Where a thruster's cable meets its motor leads, the splice must stay dry at 3 m. Design the cover that holds it on the duct's outside.

The duct has a flat pad, 20 wide and 37 long. Measure from the middle of its cable end: s toward the tail, h outward from the pad. A channel runs along the pad's middle, 9.4 wide and 5.2 deep, open at the tail; its floor is slit into the duct and should be backed. Pilot holes for 2.2 screws lie at s 6, 16 and 26, 7 to the right, left and right of the middle in turn, seen from outside with the cable's end up.

The cable is 5.5 in diameter. It enters at s 0 with its axis at h 0, and its jacket ends at s 10. Three motor leads of 1.8 come up through the channel's floor at s 8. Cover, cable and motor must slide in from the tail together, and come out again uncut. 100 a year, all sizes in mm.

The cover has to be both lid and mould. I give it a trough, open toward the duct, that holds the splice. Lying on its back it is filled with epoxy, and the resin grips 8 mm of the cable's jacket. No gasket is needed, and the cover stays on the leads for life.

The trough is 7 mm wide inside and 31 mm long. Its 1 mm side walls make it 9 mm wide outside, so it slides along the 9.4 mm channel with 0.2 mm a side. It reaches 5 mm down, so the resin in it backs the slit in the floor. The cable's end is closed except for a 5.7 mm hole round the jacket.

A 3.5 mm plate covers the pad. Three screws, staggered on both sides of the trough, tie the duct together across its slit. The plate's tail end runs 4 mm past the pad and is turned up by 3 mm. On the bench that end would tilt the trough and leave the resin 1.8 mm low at the tail, so for the pour a 2.35 mm packing goes under the crown at the cable's end.

A trough under a plate with a domed crown prints in PA12 without tooling.

The model, in OpenSCAD:

```openscad
// Cable cover. It stays on the motor's leads, and its screws tie the duct across the slot.
// The origin is on the duct's axis: h 0 is x = 42, s 0 is z = -9, and s runs toward -z.

$fn = 96;

EPS = 0.01;
FIT = 0.2;
LEAD_IN = 0.4;
CABLE_D = 5.5;
PAD_R = 42;
PAD_W = 20;
PAD_FROM = -9;
PAD_TO = -46;
COVER_T = 3.5;
PAD_SCREWS = [[7, -15], [-7, -25], [7, -35]];
// the cover's upturned end
TAB_FROM = -41;
TAB_END = -50;
TAB_RISE = 3;
TROUGH_W = 7;
TROUGH_WALL = 1;
TROUGH_DEEP = 5;
TROUGH_FROM = -11;
TROUGH_TO = -42;
CORNER_R = 1;
CHAMFER = 0.3;

face = PAD_R + COVER_T;

// Cuts a hole with a lead-in, down from the origin.
module led_hole(d, depth) {
    translate([0, 0, -depth - EPS])
        cylinder(d = d, h = depth + 2 * EPS);
    translate([0, 0, -LEAD_IN])
        cylinder(r1 = d / 2, r2 = d / 2 + LEAD_IN + EPS, h = LEAD_IN + EPS);
}

// Section of the cover's trough, which is open toward the duct; more grows it at the sides and the crown.
module trough(more = 0, deep = TROUGH_DEEP) {
    translate([PAD_R, 0]) {
        scale([CABLE_D / 2 + 0.4 + more, TROUGH_W / 2 + more])
            circle(r = 1);
        translate([-deep, -TROUGH_W / 2 - more])
            square([deep, TROUGH_W + 2 * more]);
    }
}

// The pad with its upturned end, rounded at the four corners.
module plate() {
    intersection() {
        rotate([90, 0, 0])
            linear_extrude(PAD_W, center = true)
                polygon([
                    [PAD_R, PAD_FROM],
                    [PAD_R, PAD_TO],
                    [face, TAB_END],
                    [face + TAB_RISE, TAB_END],
                    [face, TAB_FROM],
                    [face, PAD_FROM]
                ]);
        translate([PAD_R - 1, 0, 0])
            rotate([90, 0, 90])
                linear_extrude(COVER_T + TAB_RISE + 2)
                    offset(r = CORNER_R) offset(delta = -CORNER_R)
                        translate([-PAD_W / 2, TAB_END])
                            square([PAD_W, PAD_FROM - TAB_END]);
    }
}

// The trough's outside, chamfered around its open side.
module trough_body() {
    hull() {
        translate([0, 0, PAD_TO])
            linear_extrude(PAD_FROM - PAD_TO)
                trough(TROUGH_WALL, TROUGH_DEEP - CHAMFER);
        translate([0, 0, PAD_TO + CHAMFER])
            linear_extrude(PAD_FROM - PAD_TO - 2 * CHAMFER)
                trough(TROUGH_WALL - CHAMFER);
    }
}

difference() {
    union() {
        plate();
        trough_body();
    }
    translate([0, 0, TROUGH_TO])
        linear_extrude(TROUGH_FROM - TROUGH_TO)
            trough(deep = TROUGH_DEEP + EPS);
    translate([PAD_R, 0, PAD_FROM])
        led_hole(CABLE_D + FIT, PAD_FROM - TROUGH_FROM);
    for (p = PAD_SCREWS)
        translate([PAD_R - EPS, p[0], p[1]])
            rotate([0, 90, 0])
                cylinder(r = 1.25, h = COVER_T + 2 * EPS);
}
```
